- Job: cover the screws that join a robot's lower arm to its shoulder reducer, and keep dust out of their pocket. It comes off when the arm is taken down.
- Pocket in the aluminium arm: bore 118 mm, finished to a fit, 12.9 mm deep from its seat. The seat is a ring face 141 mm across, sunk 1.6 mm into the hub.
- In the pocket: nine M10 socket heads, 16 mm across, on circle 90. Their tops lie 0.9 mm below the level of the seat. Their 20 mm washers lie 10.9 mm below it.
- A notch in the hub, 12 mm wide and centred 69 mm from the axis, goes 2.4 mm deeper than the seat and admits a blade.
- No load but handling; the arm swings at 150°/s.
- 300 pieces a year, seen from outside.

Nothing loads this cap, so it holds by a press fit and shows no screws. It is turned from 6061-T6, the spigot first, and painted with the spigot masked, since paint there would tighten the fit.

The spigot is 118.09 mm across and 8 mm long. Its interference of 0.09 mm strains the ring by less than 0.1 %, about 53 MPa, so it can be pulled and pressed in again. The spigot is hollowed to 110 mm: the screw heads reach out to 106 mm and so clear it by 2 mm all round. At 8 mm it also ends 2.9 mm above the washers.

The plate is 3 mm thick and flat underneath, since the heads stay 0.9 mm below the seat. At 138 mm across, its rim covers the inner half of the notch, where a blade can lift it. Chamfers of 0.8 mm break the rim.

The model, in OpenSCAD:

```openscad
// Shoulder cap.

$fn = 360;

LEAD_IN = 0.6;  // chamfer at the end of the spigot
PRESS = 0.09;
HUB_POCKET_D = 118;
SHOULDER_CAP_D = 138;
CAP_T = 3;

// A plain cap on z = 0, with a hollow spigot below. A rebate under the rim can take
// the blade that lifts it; this cap has none, since the hub has a notch.
module cap(d, spigot, length, wall, thick = CAP_T, chamfer = 0.8) {
    r = d / 2;
    spigot_r = spigot / 2;
    hollow = round(spigot - 2 * wall);

    rotate_extrude()
        polygon([
            // spigot
            [hollow / 2, -length],
            [spigot_r - LEAD_IN, -length],
            [spigot_r, -length + LEAD_IN],
            [spigot_r, 0],
            // rim
            [r - chamfer, 0],
            [r, chamfer],
            [r, thick - chamfer],
            [r - chamfer, thick],
            // middle of the cap
            [0, thick],
            [0, 0],
            [hollow / 2, 0]
        ]);
}

cap(SHOULDER_CAP_D, HUB_POCKET_D + PRESS, length = 8, wall = 4);
```
